The yoke carries a drone's camera between its pitch pivots and turns on the roll motor. Origin: where the axes cross; x right, y aft, z up.

- Roll motor: face at y = 53, 35 mm across, four M2.5 on a 16 mm circle, hollow.
- Pitch motor: face at x = 47.5, 27 mm across, three M2 on a 16 mm circle, 8 mm pilot.
- Left pivot: 6 mm stub axle pushed in from outside, with a 16 × 1.5 mm flange and three M2 at radius 5.7.
- The camera, 75 mm wide, sweeps a 45.7 mm radius about x.
- A fixed 4 mm dowel at z = 24, ending at y = 54.5, must stop roll just past 85° each way.
- An M2 stop screw enters the left pivot's hub at radius 10.4, 20° ahead of the top.
- Above, the structure starts 55 mm from the roll axis; only a 6 mm yaw stop post, 26 mm from the z axis, comes down to 54 mm.

Three 1.5 mm cables run from roll to pitch motor. Camera 0.4 kg. Outdoors, 200 a year.

Stiffness and true pivots matter more than strength with a 0.4 kg camera. I mill the yoke in one piece from 6061-T6, so that both pivot bores share an axis, and paint it.

The back is 6 mm thick and its inner face lies at y = 47, which clears the camera's sweep by 1.3 mm. The arms are 14 mm high and end in round cheeks, 28 mm across and 4 mm thick. Rolled on its side, the yoke reaches 53.4 mm, just under the 55 mm limit. So little may stand proud of the cheeks: the motor's screw heads and the axle's flange are sunk flush. Only the axle's three screw heads stand out, by 2 mm; they reach 54.0 mm, which leaves 1 mm, and pass well inside the yaw stop post.

The right cheek has a reamed 8 mm bore for the motor's pilot, the left a 6.01 mm bore in which the axle slides. Two 2.5 mm pins in the back, 24 mm from the roll axis, meet the dowel at 93°. A groove 5 mm wide and 2 mm deep leads the cables round the right arm.

CAD program (FreeCAD, mm):

```python
"""Roll yoke."""

import math

import FreeCAD as App
import Part
from FreeCAD import Vector


def sin(degrees):
    return math.sin(math.radians(degrees))


def cos(degrees):
    return math.cos(math.radians(degrees))


def polar(radius, degrees):
    return radius * cos(degrees), radius * sin(degrees)


def circle_of(radius, count, first=0):
    return [polar(radius, first + k * 360 / count) for k in range(count)]


RIGHT = Vector(1, 0, 0)
LEFT = Vector(-1, 0, 0)
BACK = Vector(0, 1, 0)
FRONT = Vector(0, -1, 0)
SIDES = (-1, 1)
CLEAR = {2: 2.4, 2.5: 2.9, 3: 3.4, 4: 4.5}  # ISO 273 medium
LEAD_IN = 0.4
BIG_SERVO_D, BELL_SCREWS = 35, circle_of(8, 4, 45)  # yaw and roll
SMALL_SERVO_HIGH, CASE_SCREWS = 10, circle_of(8, 3)  # pitch; a pilot on each face keeps it in line with the idler
YOKE_BACK, YOKE_T, YOKE_HALF, CHEEK_R, CHEEK_T = 53, 6, 7, 14, 4
WAY_D = 8
GROOVE_W = 5
GROOVE_DEEP = 2.5
HEAD_HALF = 37.5
CHEEK_IN = HEAD_HALF + SMALL_SERVO_HIGH
YOKE_OUTER = [(CHEEK_IN + CHEEK_T, 20, 12), (45.5, 43, 12), (35, YOKE_BACK, 12)]
YOKE_INNER = [(32.5, YOKE_BACK - YOKE_T, 8), (40.7, 40, 8), (CHEEK_IN, 18, 8)]
IDLER_R = 10.4
IDLER_PIN_SEAT_D = 6.01
AXLE_FLANGE_D, AXLE_FLANGE, AXLE_SCREWS = 16, 1.5, circle_of(5.7, 3, 90)  # its flange lies flush in the cheek
PITCH_UP = 90
PITCH_DOWN = 130
ROLL_PINS = [(side * 23.6, -4.6) for side in SIDES]
ROLL_PIN_D = 2.5
PITCH_MIDDLE = (PITCH_DOWN - PITCH_UP) // 2  # the pitch stop screw stands so many degrees ahead of the top


def drilled(at, into, d, depth, lead=0):
    hole = Part.makeCylinder(d / 2, depth, Vector(*at), into)
    if lead:
        hole = hole.fuse(Part.makeCone(d / 2 + lead, d / 2 - lead, 2 * lead, Vector(*at), into))
    return hole


def tapped(at, into, d, depth):
    return drilled(at, into, d, depth)


def reamed(at, into, d, depth, lead=LEAD_IN):
    return drilled(at, into, d, depth, lead)


def sunk(at, into, d, depth):
    return drilled(at, into, d, depth)


PRESS = 0.02  # holes for dowels are reamed this much under
HEAD_SINK = {2: (4.3, 2), 2.5: (5.2, 1.8)}  # counterbores, across and deep
AXLE_FLOOR = AXLE_FLANGE - CHEEK_IN - CHEEK_T
YOKE_HOLES = [
    *[sunk((x, YOKE_BACK - YOKE_T, z), BACK, *HEAD_SINK[2.5]) for x, z in BELL_SCREWS],
    *[drilled((x, YOKE_BACK - YOKE_T, z), BACK, CLEAR[2.5], YOKE_T) for x, z in BELL_SCREWS],
    drilled((0, YOKE_BACK - YOKE_T, 0), BACK, WAY_D, YOKE_T),
    *[reamed((x, YOKE_BACK, z), FRONT, ROLL_PIN_D - PRESS, YOKE_T, 0.2) for x, z in ROLL_PINS],
    *[sunk((CHEEK_IN + CHEEK_T, -y, z), LEFT, *HEAD_SINK[2]) for y, z in CASE_SCREWS],
    *[drilled((CHEEK_IN + CHEEK_T, -y, z), LEFT, CLEAR[2], CHEEK_T) for y, z in CASE_SCREWS],
    reamed((CHEEK_IN + CHEEK_T, 0, 0), LEFT, WAY_D, CHEEK_T),
    sunk((-CHEEK_IN - CHEEK_T, 0, 0), RIGHT, AXLE_FLANGE_D + 0.5, AXLE_FLANGE),
    reamed((AXLE_FLOOR, 0, 0), RIGHT, IDLER_PIN_SEAT_D, CHEEK_T - AXLE_FLANGE),
    *[tapped((AXLE_FLOOR, y, z), RIGHT, 2, CHEEK_T - AXLE_FLANGE) for y, z in AXLE_SCREWS],
    tapped((-CHEEK_IN - CHEEK_T, *polar(IDLER_R, 90 + PITCH_MIDDLE)), RIGHT, 2, CHEEK_T)]


def belt(wheels):
    """A face bounded like a belt that runs anticlockwise round wheels (x, y, radius); a negative radius is a hollow, none a corner."""
    wheels = [(Vector(w[0], w[1], 0), w[2] if len(w) > 2 else 0) for w in wheels]
    runs = []
    for (a, ra), (b, rb) in zip(wheels, wheels[1:] + wheels[:1]):
        way = b - a
        out = math.degrees(math.atan2(way.y, way.x) - math.asin((rb - ra) / way.Length)) - 90
        runs.append((a + Vector(*polar(ra, out)), b + Vector(*polar(rb, out)), out))
    edges = []
    for (start, end, out), following, (centre, radius) in zip(runs, runs[1:] + runs[:1], wheels[1:] + wheels[:1]):
        edges.append(Part.LineSegment(start, end).toShape())
        if (following[0] - end).Length > 1e-6:
            turn = (following[2] - out) % 360 - (360 if radius < 0 else 0)
            middle = centre + Vector(*polar(radius, out + turn / 2))
            edges.append(Part.Arc(end, middle, following[0]).toShape())
    return Part.Face(Part.Wire(edges))


def outline(points):
    """A face through corners (x, y, radius), anticlockwise."""
    wheels = []
    for before, here, after in zip(points[-1:] + points, points, points[1:] + points[:1]):
        radius, corner = here[2] if len(here) > 2 else 0, Vector(*here[:2])
        a, b = (Vector(*before[:2]) - corner).normalize(), (Vector(*after[:2]) - corner).normalize()
        centre = corner + (a + b).normalize() * (radius / math.sin(a.getAngle(b) / 2)) if radius else corner
        wheels.append((centre.x, centre.y, math.copysign(radius, b.cross(a).z)))
    return belt(wheels)


def both_sides(half):
    """The right half of an outline, front to rear, and its mirror image."""
    return half + [(-x, *rest) for x, *rest in reversed(half)]


def slab(face, low, high):
    """A face extruded between two heights."""
    return face.translated(Vector(0, 0, low)).extrude(Vector(0, 0, high - low))


def hub_on_neck(radius, half, length):
    """A round hub at the origin that blends into a neck along +y."""
    blend = 5
    y = math.sqrt((radius + blend) ** 2 - (half + blend) ** 2) + 0.2
    return belt([(0, 0, radius), (half + blend, y, -blend), (half, length), (-half, length), (-half - blend, y, -blend)])


def yoke_groove_path(inset):
    """The right arm's outer face, from the cheek's centre to the roll axis, moved in by inset: corners (x, y, radius)."""
    points = [Vector(CHEEK_IN + CHEEK_T, 0), *[Vector(x, y) for x, y, _ in YOKE_OUTER], Vector(0, YOKE_BACK)]
    normals = [Vector(a.y - b.y, b.x - a.x).normalize() for a, b in zip(points, points[1:])]
    shifts = [normals[0], *[(a + b) * (1 / (1 + a.dot(b))) for a, b in zip(normals, normals[1:])], normals[-1]]
    return [((p + s * inset).x, (p + s * inset).y, r and r - inset) for p, s, r in zip(points, shifts, [0, *[r for *_, r in YOKE_OUTER], 0])]


r = BIG_SERVO_D / 2
half = [(CHEEK_IN, CHEEK_R - 3), (CHEEK_IN + CHEEK_T, CHEEK_R - 3), *YOKE_OUTER]
blend = math.sqrt((r + 5) ** 2 - (YOKE_HALF + 5) ** 2) + 0.2

arch = slab(outline([*both_sides(half), *[(-x, y, radius) for x, y, radius in reversed(YOKE_INNER)], *YOKE_INNER]), -YOKE_HALF, YOKE_HALF)
cheeks = [slab(hub_on_neck(CHEEK_R, YOKE_HALF, CHEEK_R + 1.5), low, low + CHEEK_T).rotated(Vector(0, 0, 0), Vector(0, 1, 0), 90)
          for low in (CHEEK_IN, -CHEEK_IN - CHEEK_T)]
disc = slab(belt([(0, 0, r), (blend, -YOKE_HALF - 5, -5), (r + 5, -YOKE_HALF), (r + 5, YOKE_HALF), (blend, YOKE_HALF + 5, -5),
                  (0, 0, r), (-blend, YOKE_HALF + 5, -5), (-r - 5, YOKE_HALF), (-r - 5, -YOKE_HALF), (-blend, -YOKE_HALF - 5, -5)]),
            -YOKE_BACK, YOKE_T - YOKE_BACK).rotated(Vector(0, 0, 0), Vector(1, 0, 0), 90)
yoke = arch.multiFuse([*cheeks, disc]).removeSplitter()

groove = slab(outline(yoke_groove_path(-2) + yoke_groove_path(GROOVE_DEEP - 0.5)[::-1]), -GROOVE_W / 2, GROOVE_W / 2)
yoke = yoke.cut(groove)  # the cable lies in this groove
for hole in YOKE_HOLES:
    yoke = yoke.cut(hole)

result = yoke.removeSplitter()
Part.show(result)
```
